- Hides one arm of a camera fork on a drone, protects the leads there and stops the camera from tilting too far.
- Datum: tilt axis, x aft, z up, depth outward from the arm's inner face. That face is 11.6 mm from the roll axis.
- Arm: 1.2 mm thick, round end of 7.2 mm radius, then z ±5.3 back to x 17.8. Holes of 1.9 mm at x 10.4, z ±2.6.
- Hollow pin on the axis: flange 6.6 mm wide, to depth 2.0. Leads leave it, turn aft and need 3 mm more.
- Camera's lug: 7.5 to 8.5 mm above the axis and 0 to 2 mm ahead of it when level, to depth 1.0. Stop it at 100° of downward tilt, with 5 mN·m.
- The fork rolls 35° each way. Just beyond, the cover may meet a fixed web 4.5 mm beside the roll axis, from 10.5 mm above it upward, at x 19.4 to 25.
- Motor bracket at x 25.3.
- 100,000 a year.

A cup in polycarbonate, injection moulded with a 1.0 mm wall, covers arm and leads together. It is 6.2 mm deep, so 3.2 mm stay free between the pin's flange and the inside. Its sides taper by 9°, which lets it leave the mould easily and keeps its outer edge out of the way when the fork rolls.

The round end has a 10.2 mm radius, so the camera's lug can travel between arm and wall. A 1.2 mm rib stands in its path. At 100° of tilt the lug's leading corner is 24.9° below straight ahead, and the rib's face is there. The motor presses on it with only 5 mN·m / 7.8 mm = 0.6 N.

Behind, the cup is 16.4 mm high and reaches x 22.6. Its inner corner then meets the fixed web at about 36° of roll, just past the working range.

Two posts rest on the arm, and their 1.8 mm pegs enter its holes. Glue holds the cover, so no screw shows.

The part in CadQuery (millimetres):

```python
"""Right yoke cover. x runs aft from the tilt axis, y down, and z outward from the arm's inner face."""

from math import asin, atan2, cos, degrees, radians, sin, tan
import cadquery as cq

THIN_WALL = 1.2
DRAFT, DEEP_DRAFT = 1.0, 0.6
ROOT = 0.4
COVER_IN_X, COVER_OUT_X, COVER_R, COVER_TAIL, COVER_LONG, COVER_TAPER, COVER_WALL = 11.6, {1: 20.3, -1: 17.8}, 10.2, 8.2, 22.6, 9, 1.0
YOKE_THICK = 1.2
YOKE_EYE = 7.2
YOKE_LEGS_X, YOKE_PEGS = {1: 16.7, -1: COVER_IN_X}, [(10.4, -2.6), (10.4, 2.6)]
PEG_D = 1.8
TILT_LUG = (YOKE_EYE + 0.3, YOKE_EYE + 1.3, 2.0)
TILT_STOP = 100


def slope(angle):
    return tan(radians(angle))


def outline(inset=0):
    """A round end about the tilt axis, blended into a straight tail with rounded corners."""
    radius, tail, end, corner, blend = COVER_R - inset, COVER_TAIL - inset, COVER_LONG - inset, 3 - inset, 12 + inset
    angle = asin((tail + blend) / (radius + blend))
    throat = (radius + blend) * cos(angle)
    x, y = radius * cos(angle), radius * sin(angle)
    return (
        cq.Workplane("XY")
        .moveTo(throat, -tail)
        .lineTo(end - corner, -tail)
        .tangentArcPoint((end, corner - tail), relative=False)
        .lineTo(end, tail - corner)
        .tangentArcPoint((end - corner, tail), relative=False)
        .lineTo(throat, tail)
        .tangentArcPoint((x, y), relative=False)
        .threePointArc((-radius, 0), (x, -y))
        .tangentArcPoint((throat, -tail), relative=False)
        .close()
    )


side = -1

deep, leg = COVER_OUT_X[side] - COVER_IN_X, YOKE_LEGS_X[side] - COVER_IN_X
floor = deep - COVER_WALL

room = outline(COVER_WALL).extrude(floor, taper=COVER_TAPER).faces(">Z").edges().fillet(COVER_WALL / 2)

# the tilt's lower stop, which keeps the camera from winding up its leads
angle = radians(270 - TILT_STOP - degrees(atan2(TILT_LUG[2], TILT_LUG[0])))
stop_plane = cq.Plane(origin=(0, 0, 0), xDir=(cos(angle), sin(angle), 0), normal=(0, 0, 1))
spread = 2 * (deep - 0.1) * slope(DEEP_DRAFT)
stop = (
    cq.Workplane(stop_plane)
    .workplane(offset=deep)
    .center((TILT_LUG[0] + COVER_R) / 2, -THIN_WALL / 2)
    .rect(COVER_R - TILT_LUG[0] + spread, THIN_WALL + spread)
    .extrude(-(deep - 0.1), taper=DEEP_DRAFT)
)


def at_stop_root(edge):
    """Whether the stop meets the cover's wall or floor in this edge."""
    at = stop_plane.toLocalCoords(edge.Center())
    beside = at.x > TILT_LUG[0] - 0.1 and abs(at.y + THIN_WALL / 2) < THIN_WALL / 2 + 0.1
    return beside and at.z > 0.2 and (at.x > TILT_LUG[0] or at.z > floor - 0.1)


room = room.cut(stop).edges().filter(at_stop_root).fillet(ROOT)

cover = outline().extrude(deep, taper=COVER_TAPER).faces(">Z").edges().fillet(0.7).cut(room)

# A post on a level floor, with a radius at its root, and the peg on its tip
tip = leg + YOKE_THICK
foot = 3.0 / 2 + (floor - tip) * slope(DRAFT)
reach = ROOT * tan(radians(90 - DRAFT) / 2)
post = (
    cq.Workplane("XZ")
    .moveTo(0, leg + 0.1)
    .lineTo(PEG_D / 2 - YOKE_THICK * slope(DRAFT), leg + 0.1)
    .lineTo(PEG_D / 2 - 0.1 * slope(DRAFT), tip)
    .lineTo(3.0 / 2, tip)
    .lineTo(foot - reach * sin(radians(DRAFT)), floor - reach * cos(radians(DRAFT)))
    .tangentArcPoint((foot + reach, floor), relative=False)
    .lineTo(foot + ROOT + 0.05, floor)
    .lineTo(foot + ROOT + 0.05, floor + 0.1)
    .lineTo(0, floor + 0.1)
    .close()
    .revolve(360, (0, 0), (0, 1))
)
for x, y in YOKE_PEGS:
    cover = cover.union(post.translate((x, y, 0)))

result = cover
```
